A distance sensor on the outside of a polar rover needs a housing. Datum: the middle of the mounting face, with the sensor looking straight away from it.

- **Sensor:** board 44 × 12 × 1.6 mm, two 2.2 × 6.5 tapping screws 37 mm apart. A hood round the lenses, 20 × 8 mm, stands 6.2 mm in front of the board. Plug and lead need 12 mm behind it.
- **Pane:** clear, 34 × 21 × 1.5 mm, glued in flush. The hood must come within 0.5 mm of it, or the sensor sees its own reflection.
- **Mounting face:** screws 36 mm either side of the datum. M3 × 12 screws find 5 mm of metal there. One housing in three sits on a plastic seat instead, with 2.9 × 13 tapping screws. The lead comes through at the datum.

Neighbours leave 86 mm across and 46 mm in height. It works at -30 °C in blown snow. Six a year.

The stack from pane to plug sets the depth. In a 24 mm case the pane's inner face lies at 22.5 mm. Two bosses hold the board's front at 16 mm, so the 6.2 mm hood ends 0.3 mm short of the pane. Behind the board 14.4 mm remain for plug and lead.

The back is open, so the sensor is screwed in from behind and the mounting face closes the case. The rim is bedded in silicone there, since a dry joint would let blown snow in. The pane sits in a 34.3 × 21.3 mm recess round a 30 × 18 mm window, which leaves a ledge for the glue.

The body is 60 × 42 mm with 2.4 mm side walls. Its ears are 7 mm thick, so an M3 × 12 screw reaches through all 5 mm of metal behind them. Over the ears it is 82 mm wide, inside the 86 allowed.

Six a year suit printing in PETG. It is printed on its face, with support under the ears and in the pane's recess.

The model, in CadQuery:

```python
"""Ranger case."""

import cadquery as cq

CLEAR = {2.2: 2.6, 2.9: 3.3, 3: 3.4, 3.5: 4, 4: 4.5, 5: 5.5, 6: 6.6, 8: 9}  # clearance hole by screw size
PILOT = {2.2: 1.9, 2.9: 2.5, 3.5: 2.9}  # pilot hole by tapping screw size
PUSH_FIT = 0.3
CASE_WALL = 2.4
CASE_EAR_T = 7
RANGER_CASE = (60, 42, 24)
RANGER_EAR = 36
RANGER_PANE = (34, 21)
PANE_T, RANGER_WINDOW = 1.5, 30
RANGER_PITCH = 37
RANGER_DEPTH = 8


def holes(d, points, z, depth):
    """Holes down from the level z."""
    return cq.Workplane("XY", origin=(0, 0, z)).pushPoints(points).circle(d / 2).extrude(-depth)


def pad(width, length, radius, z, height):
    """A rounded rectangle, extruded from the level z."""
    return (
        cq.Workplane("XY", origin=(0, 0, z))
        .rect(width, length)
        .extrude(height)
        .edges("|Z")
        .fillet(radius)
    )


RANGER_SCREWS = [(-RANGER_PITCH / 2, 0), (RANGER_PITCH / 2, 0)]


def ranger_case(size, ear, pane):
    """Open behind; the ranger is screwed to two bosses and looks through a pane."""
    length, width, depth = size
    boss_in, boss_out = RANGER_WINDOW / 2, length / 2 - 1
    bosses = (
        cq.Workplane("XY", origin=(0, 0, depth - RANGER_DEPTH))
        .rarray(boss_in + boss_out, 1, 2, 1)
        .rect(boss_out - boss_in, 8)
        .extrude(RANGER_DEPTH - 3)
    )
    window = (
        cq.Workplane("XY", origin=(0, 0, depth - 4))
        .rect(RANGER_WINDOW, pane[1] - 3)
        .extrude(4)
    )
    return (
        pad(length, width, 3, 0, depth)
        .faces(">Z")
        .edges()
        .chamfer(0.8)
        .union(pad(2 * ear + 10, min(width - 10, 26), 4.9, 0, CASE_EAR_T))
        .cut(pad(length - 2 * CASE_WALL, width - 2 * CASE_WALL, 1, 0, depth - 3.5))
        .union(bosses)
        .cut(window)
        .cut(pad(pane[0] + PUSH_FIT, pane[1] + PUSH_FIT, 2, depth - PANE_T, PANE_T))
        .cut(holes(PILOT[2.2], RANGER_SCREWS, depth - 2.5, RANGER_DEPTH))
        .cut(holes(CLEAR[3], [(ear, 0), (-ear, 0)], CASE_EAR_T, CASE_EAR_T))
    )


result = ranger_case(RANGER_CASE, RANGER_EAR, RANGER_PANE)
```
